Design the piece that joins a toy catapult's throwing strip and basket post to its base.

Datum: middle of the far bottom edge; x toward the player, z up from the base.

- Base: flat, 60 mm wide. Two 3 x 25 wood screws rise from it at x = 32.5, y = ±10, up to z = 18.5.
- Strip: 40 mm wide, 2.3 mm thick, with 15 mm of its length held. It rises 5 degrees toward the player; its underside emerges at x = 65, z = 15. Its edges should end flush with this piece.
- Post: 20 mm square, its shoulder resting at z = 23, axis at x = 15. Its tenon is 14 x 14 x 18 mm, corners R3 toward the player and R6 behind. It must enter one way only.
- Loads: 10 N down on the strip, 177 mm from where it emerges; 50 N on the post, 218 mm above its shoulder.
- Indoor use, handled by children; 3,000 a year.

The neighbours fix the envelope: 65 mm long, 23 mm high, and 40 mm wide to match the strip. Beech is hard enough for the concentrated loads inside.

Pressing the strip levers its buried end upward with about 10 x 177 / 15 = 118 N. That force meets the slot's roof close to the slot's inner end, where about 7 mm of wood stands above it. The slot is 2.5 mm high, leaving 0.2 mm for glue, and 15 mm deep. It is a single saw cut, open at both sides, made with the block tilted in a fixture. Its end stops the strip with 15 mm held and 177 mm standing out. In a slot 3.5 mm deeper, a strip pushed home would stand out only 173.5 mm, which would shift the ball's start.

The post's socket is 14.1 mm square and 18.5 mm deep, so the shoulder seats before the tenon bottoms. Its R3 and R6 corners copy the tenon and are routed from above with the outline.

The 2.1 mm pilots are 19 mm deep and stand between socket and slot, at least 9 mm from either. Glue under the block shares the load with the screws.

The model, in FreeCAD:

```python
"""Block."""

import FreeCAD as App
import Part
from FreeCAD import Vector

EASE, CORNER_R = 1, 1.5                    # radii of handled edges and corners
SLOT_PLAY, TENON_PLAY = 0.2, 0.1           # room for glue
TENON_GAP = 0.5                            # beyond a tenon's end, so that its shoulder seats
BLOCK_L, BLOCK_W, BLOCK_H = 65, 40, 23
SLOT_Z, SLOT_DEPTH = 15, 15                # the slot's end stops the strip
SLOPE = 5                                  # the strip's rise aims the shot; the slot has the same slope
STRIP_T = 2.3
POST_X = 15
TENON_W, TENON_L, TENON_R = 14, 18, 3      # the post's square tenon, which sets the way it faces
TENON_BACK_R = 6                           # its rear corners are rounder, so that it goes in one way only
SCREW_PITCH = 20
PILOT_D = 2.1
PILOT_DEPTH = 19
SLOT_H = STRIP_T + SLOT_PLAY
SOCKET_W, SOCKET_DEPTH = TENON_W + TENON_PLAY, TENON_L + TENON_GAP
SCREWS = [(BLOCK_L / 2, side * SCREW_PITCH / 2) for side in (-1, 1)]
MOUTH = App.Placement(                     # the slot's lower lip, on the block
    Vector(BLOCK_L, 0, SLOT_Z), App.Rotation(Vector(0, 1, 0), -SLOPE)
)

block = Part.makeBox(BLOCK_L, BLOCK_W, BLOCK_H, Vector(0, -BLOCK_W / 2, 0))
block = block.makeFillet(CORNER_R, [e for e in block.Edges if e.BoundBox.ZLength > 1])
block = block.makeFillet(EASE, [e for e in block.Edges if e.BoundBox.ZMin > BLOCK_H / 2])

slot = Part.makeBox(
    2 * SLOT_DEPTH, BLOCK_W, SLOT_H, Vector(-SLOT_DEPTH, -BLOCK_W / 2, 0)
)
slot.Placement = MOUTH
block = block.cut(slot)

socket = Part.makeBox(  # for the post
    SOCKET_W, SOCKET_W, SOCKET_DEPTH,
    Vector(POST_X - SOCKET_W / 2, -SOCKET_W / 2, BLOCK_H - SOCKET_DEPTH),
)
socket = socket.makeFillet(
    TENON_R,
    [e for e in socket.Edges if e.BoundBox.ZLength > 1 and e.BoundBox.XMin > POST_X],
)
socket = socket.makeFillet(
    TENON_BACK_R,
    [e for e in socket.Edges if e.BoundBox.ZLength > 1 and e.BoundBox.XMax < POST_X],
)
block = block.cut(socket)

for x, y in SCREWS:
    block = block.cut(Part.makeCylinder(PILOT_D / 2, PILOT_DEPTH, Vector(x, y, 0)))

result = block
Part.show(result)
```
